- A sleeve on the rod side of an air piston. It closes off the exhaust to cushion the end of the stroke, and shows an inductive switch that the piston has arrived.
- Datum: the piston's front face. At the end of the stroke it is 3 mm from the end block.
- The rod's 12.96 mm spigot passes through the sleeve. The rod's shoulder, 15.1 mm across, presses on its front end, and the piston on its rear.
- Clamping force 5 kN, plus 1.9 kN of thrust.
- Cushion seal for a 22 mm shaft, its lip 3 mm inside the block.
- Switch probe: its axis is 16 mm inside the block, its face 12.1 mm from the cylinder's axis. It senses steel within 1.6 mm.
- Room: a 25 mm bore, free to 26 mm inside the block.
- 1,500 a year; dry to lightly greased air.

The switch needs steel, and so does the clamping load. The rod's narrow shoulder bears on a ring from 13.6 to 15.1 mm, which sees about 6,900 / 35 = 200 MPa. Free-cutting steel takes that and turns quickly. It is blackened against rust.

The outside is 22 mm to suit the seal, which leaves 12.1 − 11 = 1.1 mm to the probe.

The full diameter must reach the probe's axis with the piston still 3 mm away, so it is 16 + 3 = 19 mm long. A further 4 mm tapers to 19.5 mm and opens the seal's lip gently. The sleeve is 23 mm long in all and ends 20 mm inside the block, well short of the 26 mm limit. Cushioning lasts for the final 19 − 3 − 3 = 13 mm.

The 13 mm bore slips over the spigot. It has a 0.3 mm chamfer at the front only, where the rod's shoulder meets it.

The part in FreeCAD (millimetres):

```python
"""Front spear. Cushion spear and switch target."""

from math import asin, cos, degrees, radians, sin, sqrt
import FreeCAD as App
import Part
from FreeCAD import Vector

TUBE_GAP = 88  # between the blocks
SHAFT_X, SHAFT_Y = 128.5, 37  # shaft of the crank that the piston rod turns through a link; their travel sets the stroke
CRANK, LINK, PAST_CENTRE = 30, 32, 0.9
ROLLER_Y = 2  # from the rod's line to the link's pin at the rod's end
SPIGOT_D = 13
PISTON_L = 20
SPEAR_D = 22
SPEAR_L = 20
SPEAR_EDGE = 0.3
ARM_SWING = 90
CRANK_CLOSED = -degrees(asin((SHAFT_Y - ROLLER_Y - LINK) / CRANK))  # the crank's angle at the front end of the stroke


def crank_pin(angle):
    return SHAFT_X + CRANK * cos(radians(angle)), SHAFT_Y + CRANK * sin(radians(angle))


def roller_x(angle):
    x, y = crank_pin(angle)
    return x - sqrt(LINK**2 - (y - ROLLER_Y)**2)


OPEN_X = round(roller_x(CRANK_CLOSED - ARM_SWING), 1)
LOCKED_X = round(crank_pin(CRANK_CLOSED)[0] + LINK * sin(radians(PAST_CENTRE)), 1)
END_GAP = round(TUBE_GAP - PISTON_L - (LOCKED_X - OPEN_X), 1)  # from the locked piston to the front block
FRONT_SPEAR_L = SPEAR_L + END_GAP  # at the end of the stroke, the full diameter reaches the switch's axis


def section(points):
    """Half a section through the z axis, from (diameter, z)."""
    corners = [Vector(d / 2, 0, z) for d, z in points]
    return Part.Face(Part.makePolygon(corners + corners[:1]))


def spear_shape(length):
    """Its taper opens the cushion seal."""
    return [(SPEAR_D, 0), (SPEAR_D, length - 4), (SPEAR_D - 2.5, length)]


FRONT_SPEAR_SHAPE = spear_shape(FRONT_SPEAR_L)

spear = section([(SPIGOT_D, 0), *FRONT_SPEAR_SHAPE, (SPIGOT_D + 2 * SPEAR_EDGE, FRONT_SPEAR_L),
                 (SPIGOT_D, FRONT_SPEAR_L - SPEAR_EDGE)]).revolve(Vector(0, 0, 0), Vector(0, 0, 1), 360)

result = spear
Part.show(result)
```
